A drone's centre frame has two 2 mm plates, 42 mm apart, and each landing leg is bolted under the lower one. This part stands between the plates above the leg, so that the upper plate helps to resist the leg's outward lean. Two M4 screws go down through it and the lower plate into the leg's socket, 17 mm to either side of the leg's centre, across the direction of lean. One M4 screw comes down through the upper plate on the centre itself. A hard landing brings 21 N m in the direction of lean. 1,200 a year.

If the pillar passes on all 21 N m, the plates see 21/0.042 = 0.5 kN, one pushed out and one pulled in. Both are stiff in that direction.

It is milled from 6061-T6. The column is 14 mm deep in the direction of lean and only 8 mm across it. Just above the foot the bending is 0.5 kN x 34 mm = 17 N m, which gives about 91 MPa, well under yield.

The foot is 8 mm thick and shaped like a cross. Its long arms carry the two screws, whose heads stand clear of the column for a key. Its short arms reach 13 mm each way along the lean, because the screws lie on the tilting axis and could not hold the foot flat by themselves. The top has a blind M4 thread, 10 mm deep.

The part in OpenSCAD (millimetres):

```openscad
// Leg pillar. Bolted to the socket through the lower plate, it shares the leg's splay moment between both plates, edge on.

$fn = 96;
eps = 0.01;

M4_CLEAR = 4.5;
PLATE_GAP = 42;
LUG_BLEND = 4.2;
SOCKET_SCREW_Y = 17;
PILLAR = [14, 8];
PILLAR_TOE = 26;
PILLAR_EAR = 9;
PILLAR_FOOT = 8;
PILLAR_THREAD = 10;

// Slot along x, by its overall length
module slot(length, width) {
    hull()
        for (side = [-1, 1])
            translate([side * (length - width) / 2, 0])
                circle(d = width);
}

module foot() {
    difference() {
        // Blend the inner corners between ears and toes
        offset(r = -LUG_BLEND)
            offset(delta = LUG_BLEND)
                union() {
                    rotate(90)
                        slot(2 * SOCKET_SCREW_Y + PILLAR_EAR, PILLAR_EAR);
                    slot(PILLAR_TOE, PILLAR[1]);
                }
        for (side = [-1, 1])
            translate([0, side * SOCKET_SCREW_Y])
                circle(d = M4_CLEAR);
    }
}

module pillar() {
    difference() {
        union() {
            linear_extrude(PILLAR_FOOT)
                foot();
            linear_extrude(PLATE_GAP)
                slot(PILLAR[0], PILLAR[1]);
        }
        translate([0, 0, PLATE_GAP - PILLAR_THREAD])
            cylinder(r = 2, h = PILLAR_THREAD + eps);
        translate([0, 0, PLATE_GAP - PILLAR_THREAD - 2])
            cylinder(r = 1.65, h = PILLAR_THREAD + 2 + eps);
    }
}

pillar();
```
